- Last wheel of the gear train in a toy robot's shoe; it drives the road wheel's axle.
- Datum: the foot's middle plane, x toward the gears.
- Axle: steel, 2 mm, knurled, ending at x = 8.5. It has to turn with the gear.
- Driving pinion: 10 teeth, module 0.5, 20°, profile shift +0.3, centre distance 9.5 mm, teeth from x = 3.0 to 6.6.
- Reduction in this stage: 2.8 to 1.
- The axle's bearing boss ends at x = 2.9.
- A wheel of 14.6 mm diameter turns on the pinion's axis between x = 6.6 and 9.0.
- 150 rpm. Torque 28 mN·m in use, 100 mN·m when a child holds the wheel.
- Greased once, for life. 120,000 a year.

A ratio of 2.8 from 10 teeth asks for 28. The pinion's shift of +0.3 is balanced by −0.3 here, which keeps the centre distance at 9.5 mm. In acetal the teeth come finished from the mould and run quietly with little grease.

The teeth are 3 mm wide, from x = 3.0 to 6.0. They lie wholly on the pinion, 0.1 mm off the bearing boss and 0.6 mm short of the neighbouring wheel. At stall 100 mN·m / 7 mm is 14 N on a tooth. If one tooth takes it all at its tip, 1.08 mm above a root 0.74 mm thick, the root sees 14 × 1.08 × 6 / (3 × 0.74²), or roughly 55 MPa. Acetal yields at about 65 MPa, so the tooth holds, but with little to spare.

Three millimetres is a short grip on a 2 mm axle, so a hub carries the bore on to x = 8.2. The neighbouring wheel passes 2.2 mm from the axle's centre. The hub is therefore 4 mm across, which leaves 0.2 mm. The 1.92 mm bore is pressed on the knurl over 5.2 mm, and a stall shears it by about 3 MPa.

CAD program (FreeCAD, mm):

```python
"""Axle gear. Its x = 0 lies 3.6 mm from the foot's middle plane, on the axle's centre line."""

import math
import FreeCAD as App
import Part
from FreeCAD import Vector

PIN_PRESS = 1.92
MODULE = 0.5
GEAR = 28
SHIFT = 0.3
BACKLASH = 0.1
GEAR_W = 2.4
AXLE_GEAR_W = 3


def teeth(count, shift, start, end, phase=0):
    """An involute spur gear about x; at phase 0 a tooth points to +y."""
    pitch_r, pressure = MODULE * count / 2, math.radians(20)
    base, tip, root = pitch_r * math.cos(pressure), pitch_r + MODULE * (0.9 + shift), pitch_r - MODULE * (1.25 - shift)

    def involute(r):
        a = math.acos(min(base / r, 1))
        return math.tan(a) - a

    def half(r):
        thickness = MODULE * (math.pi / 2 + 2 * shift * math.tan(pressure)) - BACKLASH / 2
        return thickness / (2 * pitch_r) + involute(pitch_r) - involute(r)

    def point(r, a):
        return Vector(start, r * math.cos(a), r * math.sin(a))

    radii, edges = (root, (max(root, base) + tip) / 2 - 0.1, tip), []
    for k in range(count):
        a, b = [math.radians(phase) + 2 * math.pi * i / count for i in (k, k + 1)]
        rising = [point(r, a - half(r)) for r in radii]
        falling = [point(r, a + half(r)) for r in radii[::-1]]
        edges += [
            Part.Arc(*rising).toShape(),
            Part.makeLine(rising[-1], falling[0]),
            Part.Arc(*falling).toShape(),
            Part.makeLine(falling[-1], point(root, b - half(root))),
        ]
    return Part.Face(Part.Wire(edges)).extrude(Vector(end - start, 0, 0))


gear = teeth(GEAR, -SHIFT, GEAR_W - AXLE_GEAR_W, GEAR_W, 180 / GEAR)
gear = gear.fuse(Part.makeCylinder(4 / 2, 2.2, Vector(GEAR_W, 0, 0), Vector(1, 0, 0)))
gear = gear.cut(Part.makeCylinder(PIN_PRESS / 2, 10, Vector(-5, 0, 0), Vector(1, 0, 0)))

result = gear.removeSplitter()
Part.show(result)
```
